This panel closes the rear opening of a welding robot's cast base, which reaches 106 mm to each side of the middle and from 37 to 193 mm above the floor; six M6 threads lie at 0 and ±85 mm across, at heights 28 and 202, and an earth washer starts at 224. Given as across/height, it carries a connector at −36/59 (opening 112 × 35 mm, four M4 screws on 130 × 32), two more at −44/109 and −44/159 (86 × 35, on 103 × 32), a battery case at 55/143 (body 76 square, M4 screws 43 above and below), M16 hose unions at 54/78 and 84/78, and an inside cable tray held by two M4 screws at 54/54 and 78/54. Plugs are pushed on by hand in a dusty welding hall, and we need 800 a year.

Everything on this panel is a hole in one plane, so it is a flat laser-cut blank of S355, with no tool to pay for at 800 a year. The outline is 240 × 194 mm. That overlaps the opening by 14 mm at the sides and 19 mm above and below, which gives the M6 screws a landing and stays 12 mm under the earth washer.

The thickness comes from the M4 threads. In 4 mm they have 4 / 0.7 = 5.7 turns, so connectors and battery case screw straight into the panel and nobody has to hold nuts for them inside the base. A 2 mm sheet would leave fewer than three turns. The connector openings stay 15 mm apart, enough to take the push of a plug.

The battery opening is 77 mm square, the union holes are 16.5 mm and the tray holes 4.5 mm. The blank is tumbled to break its edges and painted; then the threads are tapped in a jig, since paint would clog them.

The model, in build123d:

```python
"""Base panel."""

import math
from dataclasses import dataclass, replace
from build123d import *

UP = Vector(0, 0, 1)
REAR = Vector(1, 0, 0)
FAR = Vector(0, 1, 0)
PITCH = {4: 0.7, 5: 0.8, 6: 1, 8: 1.25, 10: 1.5, 12: 1.75, 16: 2, 20: 2.5}
CLEARANCE = {4: 4.5, 5: 5.5, 6: 6.6, 8: 9, 10: 11, 12: 13.5, 16: 17.5, 20: 24}
HEAD = {4: 7, 5: 8.5, 6: 10, 8: 13, 10: 16, 12: 18, 16: 24, 20: 30}
TAP_DRILL = {4: 3.3, 5: 4.2, 6: 5, 8: 6.8, 10: 8.5, 12: 10.2, 16: 14}
DRILL_POINT, JIG_POINT = 140, 118


def sin(degrees):
    return math.sin(math.radians(degrees))


def cos(degrees):
    return math.cos(math.radians(degrees))


def both_ways(*points):
    return [(a * u, b * v) for u, v in points for a in (1, -1) for b in (1, -1)]


def point(frame, *at):
    return (frame * Pos(*at)).position


def way(frame, direction):
    return point(frame, *direction) - frame.position


def facing(at, out, x=None):
    """The plane through a point whose z points along out."""
    out = Vector(out).normalized()
    return Plane(at, x_dir=x or (UP if abs(out.X) > 0.99 else REAR - out * out.X), z_dir=out)


def across(x):
    """The upright plane at x, drawn in y and z."""
    return Plane.YZ.offset(x)


def on(plane, points):
    return tuple(plane.from_local_coords((u, v, 0)) for u, v in points)


@dataclass(frozen=True)
class Holes:
    """Like holes with their mouths at the points. Kinds: through, blind, flat, reamed, reamed blind, tapped, tapped through."""
    at: tuple
    out: Vector
    d: float
    depth: float
    kind: str = "through"
    above: float = 0  # metal that stands over the mouths
    fine: float = 0  # pitch of a fine thread

    @property
    def pitch(self):
        return self.fine or PITCH[self.d]

    @property
    def core(self):
        return self.d - self.fine if self.fine else TAP_DRILL[self.d]

    @property
    def drilled(self):
        return self.depth + 2 * self.pitch

    @property
    def mouths(self):
        return [facing(p, self.out).location for p in self.at]

    def seats(self, d, above):
        return Holes(self.at, self.out, d, 0, "flat", above)

    def within(self, frame):
        back = frame.inverse()
        return replace(self, at=tuple(point(back, *p) for p in self.at), out=way(back, self.out))

    def threads(self):
        return [{"male": False, "d": self.d, "pitch": self.pitch, "from": p, "to": p - self.out * self.depth} for p in self.at]


@dataclass(frozen=True)
class Bolts:
    """Socket screws through a joint face: the points lie on that face, and the heads bear grip beyond it along out."""
    at: tuple
    out: Vector
    d: int
    length: float
    grip: float

    def tapped(self, through=0, above=0):
        if through:
            return Holes(self.at, self.out, self.d, through, "tapped through", above)
        return Holes(self.at, self.out, self.d, self.length - self.grip + 2 * PITCH[self.d], "tapped", above)

    def clear(self, above=0):
        return Holes(tuple(p + self.out * self.grip for p in self.at), self.out, CLEARANCE[self.d], self.grip, above=above)

    def seats(self, above):
        return Holes(tuple(p + self.out * self.grip for p in self.at), self.out, HEAD[self.d] + 2, 0, "flat", above)

    def within(self, frame):
        back = frame.inverse()
        return replace(self, at=tuple(point(back, *p) for p in self.at), out=way(back, self.out))

    def placed(self, frame):
        return self.within(frame.inverse())


def outline(corners):
    """A face from corners (u, v) or (u, v, radius)."""
    points = [Vector(*c[:2]) for c in corners]
    if sum(a.cross(b).Z for a, b in zip(points, points[1:] + points[:1])) < 0:
        return outline(corners[::-1])
    ends = []
    for k, (corner, here) in enumerate(zip(corners, points)):
        before, after = (points[k - 1] - here).normalized(), (points[(k + 1) % len(points)] - here).normalized()
        r, half = corner[2] if len(corner) > 2 else 0, before.get_angle(after) / 2
        back = r * cos(half) / sin(half)
        ends.append((here + before * back, here + (before + after).normalized() * (r / sin(half) - r), here + after * back) if r else (here,))
    edges = []
    for here, following in zip(ends, ends[1:] + ends[:1]):
        edges += [Edge.make_three_point_arc(*here)] if len(here) == 3 else []
        edges += [Edge.make_line(here[-1], following[0])] if (here[-1] - following[0]).length > 1e-6 else []
    return Face(Wire(edges))


def rectangle(u0, u1, v0, v1, r=0):
    return [(u0, v0, r), (u1, v0, r), (u1, v1, r), (u0, v1, r)]


def slab(shape, plane, z0, z1, mode=Mode.ADD):
    face = outline(shape) if isinstance(shape, list) else shape
    extrude(plane.offset(z0) * face, z1 - z0, dir=plane.z_dir, mode=mode)


def drill(*sets):
    cutters = []
    for holes in sets:
        r, top, depth = holes.d / 2, holes.above, holes.depth
        cone = cos(DRILL_POINT / 2) / sin(DRILL_POINT / 2)
        if holes.kind == "tapped":
            core = holes.core / 2
            floor = [(r, -depth), (core, -depth), (core, -holes.drilled), (0, -holes.drilled - core * cone)]
        elif holes.kind.endswith("blind"):
            floor = [(r, -depth), (0, -depth - r * cos(JIG_POINT / 2) / sin(JIG_POINT / 2))]
        else:
            past = 0 if holes.kind == "flat" else 0.5
            floor = [(r, -depth - past), (0, -depth - past)]
        cutter = Solid.revolve(Plane.XZ * outline([(0, top), (r, top), *floor]), 360, Axis.Z)
        cutters += [cutter.moved(facing(p, holes.out).location) for p in holes.at]
    add(cutters, mode=Mode.SUBTRACT)


@dataclass(frozen=True)
class Connector:
    """A heavy-duty connector housing for EN 175301-801 inserts: the lengths of its flange, panel cut-out, screw pattern and hood."""
    size: str
    flange: float
    cutout: float
    screws: float
    hood: float

    @property
    def bolts(self):
        return Bolts(on(Plane.XY, both_ways((self.screws / 2, 16))), UP, 4, 10, 6)


SIZE_16B, SIZE_24B, CUTOUT_WIDTH = Connector("16B", 113, 86, 103, 93), Connector("24B", 140, 112, 130, 120), 35
CONNECTORS = [SIZE_24B, *[SIZE_16B] * 4]  # three on the base, two on the elbow
BOX_BACK = 424
BASE_PANEL, BASE_PANEL_T = rectangle(-120, 120, 18, 212, 6), 4
BASE_PANEL_BOLTS = Bolts(on(across(BOX_BACK), [(y, z) for y in (-85, 0, 85) for z in (28, 202)]), REAR, 6, 16, BASE_PANEL_T)
PANEL_FACE = BOX_BACK + BASE_PANEL_T
BASE_SOCKETS = [facing((PANEL_FACE, y, z), REAR, FAR).location for y, z in ((-36, 59), (-44, 109), (-44, 159))]  # motor power; encoders; weld power and the gun's lines
CELL_CASE = (76, 70)
BATTERY = facing((PANEL_FACE, 55, 143), REAR, UP).location
BATTERY_BOLTS = Bolts(on(Plane.XY, [(-43, 0), (43, 0)]), UP, 4, 10, 5)
WATER_INLETS = [facing((PANEL_FACE, y, 78), REAR).location for y in (54, 84)]
TRAY_BOLTS = Bolts(on(across(BOX_BACK), [(54, 54), (78, 54)]), REAR, 4, 8, BASE_PANEL_T)


def socket_cutout(connector, place):
    slab(rectangle(-connector.cutout / 2, connector.cutout / 2, -CUTOUT_WIDTH / 2, CUTOUT_WIDTH / 2, 2), Plane(place), -5, 1, Mode.SUBTRACT)


BASE_PANEL_TAPS = [*(c.bolts.placed(f).tapped(through=BASE_PANEL_T) for c, f in zip(CONNECTORS, BASE_SOCKETS)), BATTERY_BOLTS.placed(BATTERY).tapped(through=BASE_PANEL_T)]
UNION_HOLES = Holes(tuple(f.position for f in WATER_INLETS), REAR, 16.5, BASE_PANEL_T)

with BuildPart() as panel:
    slab(BASE_PANEL, across(BOX_BACK), 0, BASE_PANEL_T)
    for connector, place in zip(CONNECTORS, BASE_SOCKETS):
        socket_cutout(connector, place)
    slab(rectangle(-CELL_CASE[0] / 2 - 0.5, CELL_CASE[0] / 2 + 0.5, -CELL_CASE[0] / 2 - 0.5, CELL_CASE[0] / 2 + 0.5, 8), Plane(BATTERY), -5, 1, Mode.SUBTRACT)
    drill(BASE_PANEL_BOLTS.clear(), TRAY_BOLTS.clear(), UNION_HOLES, *BASE_PANEL_TAPS)

result = panel.part
```
